Close the sides, back and underside of a bench-top tube separator that is wiped with 70% alcohol and must keep spills out. Measured in mm from the centre plane (x), the top front edge (y) and the bench (z), the white shell it meets has a top 83.5 wide that ends at y 74.25 and z 122, a lip 83 wide that hangs from its sides and back down to z 114, and a front 2 thick, rounded into the top by 8 and leaning forward by 0.5° toward its foot, while four chassis legs at x ±25, y 21 and 48, and two shell posts at (0, 18.5) and (-7.3, 36.2), all end at z 6.2 and take 2.9 mm screws from below with heads 5.5 across and 2.4 high. A plug with a 10.5 x 9.5 grip enters from behind at x 12, z 17.1, to a socket mouth at y 70; feet 2 high go underneath, a pushed tube puts 50 N on the first post, and 1,500 are needed a year.

Three sides and the underside in one piece leave a single seam to seal, along the shell's edge. I mould it in tinted PC with 2 mm walls. The sides and back taper by 1° toward the floor, so it leaves the mould freely.

Behind the shell's front runs a ledge 4.5 mm wide, with a 0.5 mm gap for sealant. Its draft thickens it from 1 mm at the top to 2.9 mm at the floor, so that foot needs good packing against sink marks.

Six cups rise from the floor to meet legs and posts. Each has a 1.6 mm seat and a pocket 2.6 mm deep, which hides the 2.4 mm screw head.

The plug hole is 12 x 11 mm, 0.75 mm clear of the grip all round. It lies across the mould's opening, so a side core forms it, together with the framed panel's 0.5 mm grooves. Left open, the 0.75 mm gap round the grip would lead liquid running down the back to the live supply board, so I fit the hole with a silicone grommet, bonded in with the seam's sealant. Its 1 mm flanges hold the wall from both sides; the inner one seals on the smooth inside, where no groove reaches, and stays 1.5 mm clear of the socket. Between them a lip 0.5 mm thick narrows the opening to 9.5 x 8.5 mm, 0.5 mm a side less than the grip: the case screws have 0.25 mm of play all round in their holes, which could use up a squeeze of only 0.25 mm. The lip seals only while the plug is in, so the grommet also carries a stopper with the grip's 10.5 x 9.5 mm section, 4 mm deep and moulded on a strap, to close the opening whenever the plug is out. Before the case is wiped, the supply is pulled from the mains, and the plug or the stopper stays in the hole.

CAD program (build123d, mm):

```python
"""Cover."""

from math import cos, radians, sin, tan
from build123d import *

WIDTH, DEPTH, HEIGHT = 88, 76.5, 122
CORNER_R, BOTTOM_R, FRONT_R, RIM_R = 12, 9.5, 8, 0.8
WALL = 2
PLAY = 0.3
TAPER, DRAFT = 1, 0.5  # of the tub; of the front, the ledge and all bosses
FOOT_H = 2
BOND = 0.5
LEDGE_W, LEDGE_T, LEDGE_Z = 4.5, 1, 113.5
FLOOR_Z = 22  # floor of the shell's two deep tube holes; of the shell's holes listed next, this part uses only the centres of those two
LOBES = [((0, 18.5), 30.2, FLOOR_Z, 15),  # hole for a 50 mL conical tube, 29.3 x 115
         ((-7.3, 36.2), 17.2, FLOOR_Z, 22),  # hole for a 15 mL conical tube, 16.9 x 120
         ((9.9, 35), 12.7, 59, 6)]  # hole for a 5 mL round tube, 12 x 75
PANEL_W, PANEL_H, PANEL_Z, FRAME_W, FRAME_DEPTH, LINE_W = 63, 21, 21, 3, 0.5, 0.8
PLUG_X, PLUG_HOLE = 12, (12, 11)  # the hole takes a silicone grommet, whose lip seals on the plug's grip
LEG_X, LEG_ROWS = 25, (21, 48)
LEGS = [(s * LEG_X, y) for s in (-1, 1) for y in LEG_ROWS]
CLEAR_D, HEAD_ROOM, SEAT_WALL, CUP_Z = 3.4, 6.2, 1.6, 4.6
PROPS = [at for at, *_ in LOBES[:2]]  # bosses under the two deep lobes
CUPS, CUP_D, CUP_TOP = LEGS + PROPS, HEAD_ROOM + 2 * SEAT_WALL, CUP_Z + SEAT_WALL
BASE_Z = FOOT_H + WALL
SUPPLY_Z = 10.6
SOCKET_AXIS = 6.5
MOUTH_Y, PLUG_Z = 70, SUPPLY_Z + SOCKET_AXIS
UP = (Align.CENTER, Align.CENTER, Align.MIN)
SLOPE = tan(radians(DRAFT))


def tub(inset):
    """The tapered body inside sides, back and underside; it runs on past the front."""
    with BuildPart() as body:
        with BuildSketch(Plane((0, DEPTH - inset, HEIGHT), x_dir=(1, 0, 0), z_dir=(0, 0, -1))):
            RectangleRounded(WIDTH - 2 * inset, DEPTH + 2 * CORNER_R, CORNER_R - inset, align=(Align.CENTER, Align.MIN))
        extrude(amount=HEIGHT - FOOT_H - inset, taper=TAPER)
        fillet(body.edges().group_by(Axis.Z)[0], BOTTOM_R - inset)
    return body.part


def brow(inset, reach=WIDTH):
    """The body under the top and behind the front; it runs on past sides, back and underside."""
    with BuildPart() as body:
        with BuildSketch(Plane.YZ) as side:
            top, back = HEIGHT - inset, DEPTH + reach
            Polygon((inset - (top + reach) * SLOPE, -reach), (back, -reach), (back, top), (inset, top), align=None)
            fillet(side.vertices().group_by(Axis.Y)[-1].sort_by(Axis.X)[0], FRONT_R - inset)
        extrude(amount=reach, both=True)
    return body.part


def studs(places, d, root, tip):
    """Drafted bosses or core pins, d across at their tips."""
    with BuildPart() as pins:
        with Locations(*[Location((x, y, root), (0 if tip > root else 180, 0, 0)) for x, y in places]):
            Cone(d / 2 + abs(tip - root) * SLOPE, d / 2, abs(tip - root), align=UP)
    return pins.part


def ledge():
    """A drafted slab behind the shell's front, of which the cover keeps a strip along its sides and floor."""
    with BuildPart() as slab:
        with BuildSketch(Plane.YZ):
            with Locations((WALL + BOND - (HEIGHT - WALL) * SLOPE, 0)):
                Trapezoid(LEDGE_T + 2 * LEDGE_Z * SLOPE, LEDGE_Z, 90 - DRAFT, align=Align.MIN)
        extrude(amount=WIDTH, both=True)
        add(tub(WALL + LEDGE_W), mode=Mode.SUBTRACT)
    return slab.part


lean = radians(TAPER)
back = Plane((0, DEPTH - (HEIGHT - PANEL_Z) * tan(lean), PANEL_Z), x_dir=(-1, 0, 0), z_dir=(0, cos(lean), -sin(lean)))
inner_w, inner_h = PANEL_W - 2 * FRAME_W, PANEL_H - 2 * FRAME_W
with BuildPart() as cover:
    add(tub(0))
    add(brow(0), mode=Mode.INTERSECT)
    faces = cover.faces()
    rim = [faces.sort_by(Axis.Z)[-1], *faces.filter_by(lambda f: abs(f.center().X) < 1 and f.normal_at().Y < -0.5)]
    fillet([e for f in rim for e in f.edges() if sum(e in g.edges() for g in rim) == 1], RIM_R)
    add(tub(WALL) - ledge(), mode=Mode.SUBTRACT)
    add(studs(CUPS, CUP_D, BASE_Z, CUP_TOP))
    fillet(cover.edges(Select.LAST).group_by(Axis.Z)[0], PLAY)
    add(studs(CUPS, HEAD_ROOM, FOOT_H, CUP_Z), mode=Mode.SUBTRACT)
    with Locations(*[(*at, CUP_Z) for at in CUPS]):
        Hole(CLEAR_D / 2, SEAT_WALL)
    with BuildSketch(back):
        RectangleRounded(PANEL_W, PANEL_H, 1)
        Rectangle(inner_w, inner_h, mode=Mode.SUBTRACT)
        with Locations((-PLUG_X, PLUG_Z + PLUG_HOLE[1] / 2 - PANEL_Z)):
            Rectangle(PLUG_X + inner_w / 2, LINE_W, align=(Align.MIN, Align.MAX))
    extrude(amount=FRAME_DEPTH, both=True, dir=(0, 1, 0), mode=Mode.SUBTRACT)
    with BuildSketch(Plane.XZ.offset(-DEPTH)):
        with Locations((PLUG_X, PLUG_Z)):
            RectangleRounded(*PLUG_HOLE, 1)
    extrude(amount=DEPTH - MOUTH_Y, mode=Mode.SUBTRACT)

result = cover.part
```
